During assembly, a fitter looks through a slot in the base of a camera head to see whether a drive pin has engaged. After that the slot has to be shut against rain for good, but a service technician may need to open it again.

- Datum: centre of the slot, which is 40 mm wide and 7 mm high, in an upright aluminium face.
- Two M3 threads, 6 mm deep, 27 mm to either side and 2.5 mm above the datum.
- The face is flat for 37 mm to each side, from 7 mm below to 10 mm above.
- No pressure and no load beyond cleaning; sealing to IP55.
- Visible, painted like the base. 200 a year.

Nothing presses on this lid, so a flat piece of 1.5 mm 5052 is enough, laser-cut, tumbled and painted. A rubber gasket would need more land than there is below the slot. I bed the cover in flange sealant, which works on a narrow edge and can still be cut free at a service.

It is 66 × 15 mm with 2 mm corners. Its centre lies on the line of the two threads, so it reaches from 5 mm below the slot's middle to 10 mm above. That uses the flat face up to its top edge and covers the slot by 1.5 mm below, 6.5 mm above and 13 mm at each end. The lower edge is the weak place, and the sealant must be laid there with care.

Two 3.4 mm holes take button-head screws.

The model, in CadQuery:

```python
"""Base cover. The origin is on its back, midway between the screws: 2.5 mm above the slot's centre."""

import cadquery as cq

COVER_T = 1.5
CLEAR = {3: 3.4, 4: 4.5, 5: 5.5, 6: 6.6, 8: 9}

BASE_COVER_HOLES = [(-27, 0), (27, 0)]

cover = (
    cq.Workplane("XY")
    .box(66, 15, COVER_T, centered=(True, True, False))
    .edges("|Z")
    .fillet(2)
    .faces(">Z")
    .workplane(origin=(0, 0, COVER_T))
    .pushPoints(BASE_COVER_HOLES)
    .hole(CLEAR[3])
)

result = cover
```
